- Holds a drone's autopilot board on the top deck, with every socket on the board's upper face open to the user.
- Datum: centre of the case's underside.
- Board: 84 x 41 x 1.6 mm, parts on both faces, holes at (±38.5, ±17) for 2.2 x 6.5 mm tapping screws.
- A USB socket about 3 mm high hangs under the board's edge at x = 29 on the -y side.
- A barometer on the board must feel the outside air.
- The case rests on four soft pads, 12 mm square, at (±32, ±12).
- Deck screws at (±24, ±24) need a 1.5 mm key from straight above.
- Light load, steady vibration, dry outdoor use.
- 1,000 a year.

If the sockets must stay open, a lid only gets in the way. The case is therefore an open tray, 88 x 45 x 11 mm, and the board closes it.

Four posts, about 4.6 mm across at the top, hold the board 9 mm up. Its upper face lies 0.4 mm below the rim, and 7.4 mm remains beneath for parts. Each post has a 1.7 mm pilot, 5.5 mm deep. The width of 45 mm leaves the deck screws' keys a straight way down.

On the -y side a 9 x 4 mm window meets the USB socket, and two vents of 5.5 x 2.5 mm let the barometer breathe. A small notch lies in the lower edge beside the window.

ABS is tough enough for this load and moulds easily at a 1.6 mm wall. The tool parts at the rim, the sides have 1 degree of draft, and a single slide forms window and vents, since all are in one wall.

CAD program (FreeCAD, mm):

```python
"""Autopilot case. An open tray: the board is its lid."""

import math

import FreeCAD as App
import Part
from FreeCAD import Vector

TAPPING_PILOT = 1.7
PILOT_DEPTH = 5.5
CASE, CASE_WALL, CASE_R = (88, 45, 11), 1.6, 2
PILOT_Z = 9
PILOT_SCREWS = [(x, y) for x in (-38.5, 38.5) for y in (-17, 17)]
USB_X, USB_WINDOW, USB_Z = 29, (9, 4), 7.5
VENT_X, VENT, VENT_Z = (-27, -15), (5.5, 2.5), 3.5
NOTCH_X, NOTCH = 38, (5, 0.8)  # in the case's lower edge, beside the USB window


def rounded_rectangle(length, width, radius, z=0):
    x, y = length / 2 - radius, width / 2 - radius
    corners = [(x, y, 0), (-x, y, 90), (-x, -y, 180), (x, -y, 270)]
    arcs = [
        Part.makeCircle(radius, Vector(cx, cy, z), Vector(0, 0, 1), angle, angle + 90)
        for cx, cy, angle in corners
    ]
    edges = []
    for i, arc in enumerate(arcs):
        before = arcs[i - 1]
        start = before.valueAt(before.LastParameter)
        end = arc.valueAt(arc.FirstParameter)
        edges += [Part.makeLine(start, end), arc]
    return Part.Wire(edges)


def tapered_block(length, width, radius, depth, taper=1):
    """A block that hangs from the case's top edge and narrows downwards."""
    inset = depth * math.tan(math.radians(taper))
    bottom = rounded_rectangle(
        length - 2 * inset, width - 2 * inset, radius - inset, CASE[2] - depth
    )
    top = rounded_rectangle(length, width, radius, CASE[2])
    return Part.makeLoft([bottom, top], True, True)


CASE_PORTS = [(USB_X, USB_Z, USB_WINDOW), *((x, VENT_Z, VENT) for x in VENT_X)]

case = tapered_block(CASE[0], CASE[1], CASE_R, CASE[2])
case = case.cut(
    tapered_block(
        CASE[0] - 2 * CASE_WALL, CASE[1] - 2 * CASE_WALL, 0.8, CASE[2] - CASE_WALL
    )
)
case = case.multiFuse(
    [
        Part.makeCone(2.45, 2.3, PILOT_Z - CASE_WALL, Vector(x, y, CASE_WALL))
        for x, y in PILOT_SCREWS
    ]
).removeSplitter()

cutters = [
    Part.makeCylinder(TAPPING_PILOT / 2, PILOT_DEPTH, Vector(x, y, PILOT_Z - PILOT_DEPTH))
    for x, y in PILOT_SCREWS
]
for x, z, size in CASE_PORTS:
    port = Part.Face(rounded_rectangle(*size, 0.6))
    port.Placement = App.Placement(
        Vector(x, -(CASE[1] / 2 - CASE_WALL - 0.5), z),
        App.Rotation(Vector(1, 0, 0), 90),
    )
    cutters.append(port.extrude(Vector(0, -(CASE_WALL + 1), 0)))
cutters.append(
    Part.makeBox(
        NOTCH[0],
        2 * NOTCH[1],
        2 * NOTCH[1],
        Vector(NOTCH_X - NOTCH[0] / 2, -CASE[1] / 2 - NOTCH[1], -NOTCH[1]),
    )
)
case = case.cut(cutters)

result = case.removeSplitter()
Part.show(result)
```
